A square steel tube, 50 x 50 with a 1.5 mm wall, stands upright in the base of our treatment unit and carries an arm. Your part is its foot. Datum: the tube's axis, at the top face of the base's floor.

The floor is 6 mm steel with four 6.6 mm holes at 32 mm by 32 mm from the axis. M6 x 12 screws come up through them from below, because nobody can get a tool in beside the tube once the base is full. The tube is permanently joined to the foot, then the pair is washed and powder-coated standing up, so water has to get out at the bottom. The arm puts up to 70 N m of bending on the joint, in any direction. 200 a year.

The joint is a flat plate with threads in it, since the screws come from underneath. I cut it by laser from 6 mm S235, which welds to the tube and matches the M6 x 12 screws: 6 mm of floor, 6 mm of thread, nothing standing proud.

With screws 64 mm apart, 70 N m square to a side pulls about 70,000 / 64 / 2 = 550 N on each of two. Across the corners it's worse: one screw pulls alone against the opposite corner, 90.5 mm away, with 70,000 / 90.5 = 770 N, which is still little for an M6.

The plate is 78 mm square with 6 mm corners. That leaves 7 mm from each thread's centre to the edge, and another 7 mm to the tube's face, so the weld stays clear of the threads.

A 36 mm hole in the middle drains the tube when it is washed. The tube's bore is 47 mm, so 5.5 mm of plate still stands inside each wall.

The part in build123d (millimetres):

```python
"""Spine foot. Its hole drains the spine when it is washed for coating."""

from math import acos, sin, tan
from build123d import *

Z = Vector(0, 0, 1)
PLATE = 6
PITCH = {3: 0.5, 4: 0.7, 5: 0.8, 6: 1, 8: 1.25, 10: 1.5}
SPINE_VENT = 36
SPINE_FOOT, SPINE_BOLTS = 78, [(32 * i, 32 * k) for i in (-1, 1) for k in (-1, 1)]


def facing(at, way):
    """A place whose z points along way."""
    return Location(Plane(origin=at, z_dir=way))


def outline(points, plane=Plane.XY):
    """A face through corners (u, v), or (u, v, radius) where they are rounded."""
    corners, ends = [Vector(*p[:2]) for p in points], []
    for k, p in enumerate(corners):
        if radius := points[k][2] if len(points[k]) > 2 else 0:
            a, b = (corners[k - 1] - p).normalized(), (corners[(k + 1) % len(corners)] - p).normalized()
            half = acos(a.dot(b)) / 2
            ends.append((p + a * (radius / tan(half)), p + (a + b).normalized() * (radius / sin(half) - radius), p + b * (radius / tan(half))))
        else:
            ends.append((p,))
    edges = []
    for end, following in zip(ends, ends[1:] + ends[:1]):
        edges += [Edge.make_three_point_arc(*end)] if len(end) > 1 else []
        edges += [Edge.make_line(end[-1], following[0])] if (end[-1] - following[0]).length > 1e-6 else []
    face = Face(Wire(edges))
    return plane * (face if face.normal_at().Z > 0 else -face)


def circles(places, d):
    """Round holes in the open sketch."""
    with Locations(*places):
        Circle(d / 2, mode=Mode.SUBTRACT)


def hole(at, way, d, depth, **more):
    return dict(at=tuple(Vector(at)), along=tuple(Vector(way).normalized()), d=d, depth=depth, **more)


def tapped(at, way, m, thread, depth=None, **more):
    pitch = more.get("pitch") or PITCH[m]
    return hole(at, way, round(m - pitch, 1), depth or thread + 3 * pitch + 0.3 * m, tap=m, tap_depth=thread, **more)


def drill(holes):
    """Drilled, reamed, tapped and countersunk holes; the depth is to the full diameter's end."""
    for h in holes:
        r = h.get("ream", h["d"]) / 2
        mouth = h.get("tap", 2 * r) / 2
        sink = max(h.get("countersink", 0) / 2 - mouth, 0)
        half = [(0, -1), (mouth + sink, -1), *([(mouth + sink, 0), (mouth, sink)] if sink else [])]
        half += [(mouth, h["tap_depth"]), (r, h["tap_depth"])] if "tap" in h else []
        half += [(r, h["depth"]), *[(h["d"] / 2, h["depth"])] * ("ream" in h), (0, h["depth"] + 0.3 * h["d"])]
        add(facing(h["at"], h["along"]) * Solid.revolve(outline(half, Plane.XZ), 360, Axis.Z), mode=Mode.SUBTRACT)


SPINE_FOOT_HOLES = [tapped((x, y, PLATE), -Z, 6, PLATE + 2) for x, y in SPINE_BOLTS]

with BuildPart() as part:
    with BuildSketch():
        RectangleRounded(SPINE_FOOT, SPINE_FOOT, 6)
        circles([(0, 0)], SPINE_VENT)
    extrude(amount=PLATE)
    drill(SPINE_FOOT_HOLES)

result = part.part
```
